The friction disc of a holding brake floats on a hub, which passes the torque to the motor shaft.

- Shaft: 15.012 across, stepping up to 20 at a shoulder. From the shoulder back, 11 mm is free before a shim ring and the rear bearing. The bearing's 60 N preload passes through the hub.
- Key: 5 x 5 x 10, 2 mm proud of the shaft.
- Torque: 4.0 N m, either way, on a stopped shaft.
- Disc: 5.2 thick, from 1 mm ahead of the shoulder to 4.2 behind it. It is put on from the rear and must slide. Its hole will be made to suit the hub.
- A fixed plate round the hub has a 40 bore.
- 10,000 a year.

A square is the simplest form that drives a sliding disc. It has the same section nearly all along, so it can be pressed and sintered to shape, with only the keyway broached and the bore ground.

The square is 24 across flats with R3 corners. Over the corners it measures 31.5, well inside the 40 bore. I turn it so that the keyway points at a corner: there the thinnest steel, at the keyway's corners, is 3.3 mm, against 2.2 under a flat.

The brake torque puts 4000 / 7.5 = 533 N on the key, about 53 MPa on its straight flank, 5 long and 2 high. The 15.04 bore slides over the bearing seat. The hub is 11 long, to pass the preload from shim to shoulder. Lead-ins of 0.5 help it on to the shaft in front, and the disc on to it at the rear.

The part in CadQuery (millimetres):

```python
"""Brake hub."""

import cadquery as cq

LEAD_IN = 0.5
HUB_AF = 24
HUB_R = 3
HUB_L = 11
HUB_BORE = 15.04  # 15 F8: it slides over the rear bearing's seat
HUB_KEY = (5, 10)
HUB_KEY_IN_HUB = 2.3


def rounded_square(size, radius):
    return cq.Sketch().rect(size, size, angle=45).vertices().fillet(radius)


def section(*corners):
    """Half a section through the axis, from (radius, z) corners, turned about it."""
    return cq.Workplane("XZ").polyline(corners).close().revolve(360, (0, 0, 0), (0, 1, 0))


def hub_way():
    key = (
        cq.Workplane("XY")
        .box(HUB_KEY[0], HUB_BORE / 2 + HUB_KEY_IN_HUB, HUB_L, centered=(True, False, False))
        .edges("|Z")
        .fillet(0.2)
    )
    return cq.Workplane("XY").circle(HUB_BORE / 2).extrude(HUB_L).union(key)


land = 0.2
top = (
    cq.Workplane("XY", origin=(0, 0, HUB_L - LEAD_IN))
    .placeSketch(rounded_square(HUB_AF - 2 * land, HUB_R - land))
    .extrude(LEAD_IN, taper=45)
)
hub = (
    cq.Workplane("XY")
    .placeSketch(rounded_square(HUB_AF, HUB_R))
    .extrude(HUB_L - LEAD_IN)
    .union(top)
    .cut(section((0, 0), (HUB_BORE / 2 + land + LEAD_IN, 0), (HUB_BORE / 2 + land, LEAD_IN), (0, LEAD_IN)))
    .cut(hub_way())
)

result = hub
```
